A probe card's space transformer, a 44 mm square laminate, is soldered to a stiff backing that passes 128 circuits straight through to contact springs; these are squeezed 0.2 and push with 24 N, against up to 14 N from the needles at touchdown. From card centre the circuits lie at 1.0 pitch: 24 at y 11.1 from x −11.5; 5, 3 and 3 at y 8.1 from −7.75, 0.25 and 6.75; 4, 10 and 3 at y 0.3 from −11.75, −4.75 and 9.25; 24 at y −9.5 from −11.75; the last three rows repeat 3 lower and 0.5 towards +x. The rim is clamped between a 52 square stop frame (44.3 window) and a ring's lip (53 pocket, 45 window) cut to suit any thickness up to 3, while 2 mm dowels that place the transformer pass at (19, 16) and (19, −13); 100 a year, 15 to 85 °C.

With no wafer in contact, 24 N of springs bows the backing across the ring's 45 window, and any bow comes off their 0.2 squeeze. Taken as a strip on two supports, alumina 1.5 thick bows 24 × 45³ / (48 × 300 000 × 14.6) = 0.01. Laminate of that thickness, about fifteen times softer, would bow about 0.15. Through a row of 24 holes the stress is 24 × 45 / 4 / (47.2 × 1.5² / 6) = 15 MPa, which is low for alumina. It also insulates the circuits and withstands soldering.

The plate is punched as green tape, fired and lapped, so it has plain holes and no threads. Clamping suits that: the 52 square outline puts 3.5 of rim under the lip on each side.

Each circuit has a straight 0.2 hole, plugged with metal and covered on both faces by a 0.8 gold land; the program draws the ceramic alone. A contact spring is 0.51 across outside and 0.31 inside, so it would stand round a bare plug and miss it by about 0.05. On its land it has (0.8 − 0.51) / 2 = 0.14 to spare all round, and neighbouring lands stay 0.2 apart. The two dowel holes are 2.8 across, 0.4 clear all round, so the transformer alone finds the dowels and the soldered plate can sit slightly off.

The part in CadQuery (millimetres):

```python
"""Reinforcing plate."""

import cadquery as cq


def spaced(count, pitch, middle=0):
    return [middle + (k - (count - 1) / 2) * pitch for k in range(count)]


STACK_DOWELS = [(19, 16), (19, -13)]
STACK = 52
STACK_R = 6
REINFORCER_T = 1.5
VIA_D = 0.2  # plugged with metal, under a 0.8 gold land on both faces; only the ceramic is drawn
REINFORCER_HOLE = 2.8
OFFSET = 2
NEEDLE_PITCH = 0.4
LAND_PITCH, LAND_STEP = 1, 1.5
OPEN_ROW = (11.6, 24)  # y, needles at twice the pitch
CLOSE_ROWS = [(8.6, -4.4, 10), (8.6, 1.2, 6), (8.6, 6.4, 6), (0.8, -8, 8), (0.8, 0, 20), (0.8, 8.4, 6), (-9, 0, 48)]  # y, middle, needles
NEEDLES = [(x, OPEN_ROW[0], 1) for x in spaced(OPEN_ROW[1], 2 * NEEDLE_PITCH)] + [
    (x, y, (-1) ** k) for y, middle, count in CLOSE_ROWS for k, x in enumerate(spaced(count, NEEDLE_PITCH, middle))]
LANDS = [(x * LAND_PITCH / (2 * NEEDLE_PITCH), y - OFFSET + side * LAND_STEP) for x, y, side in NEEDLES]


def make_plate(size, radius, thickness, *holes):
    plate = cq.Workplane("XY").rect(*size).extrude(thickness).edges("|Z").fillet(radius)
    for places, d in holes:
        plate = plate.faces(">Z").workplane(origin=(0, 0, 0)).pushPoints(places).hole(d)
    return plate


thickness = REINFORCER_T

result = make_plate((STACK, STACK), STACK_R, thickness, (LANDS, VIA_D), (STACK_DOWELS, REINFORCER_HOLE))
```
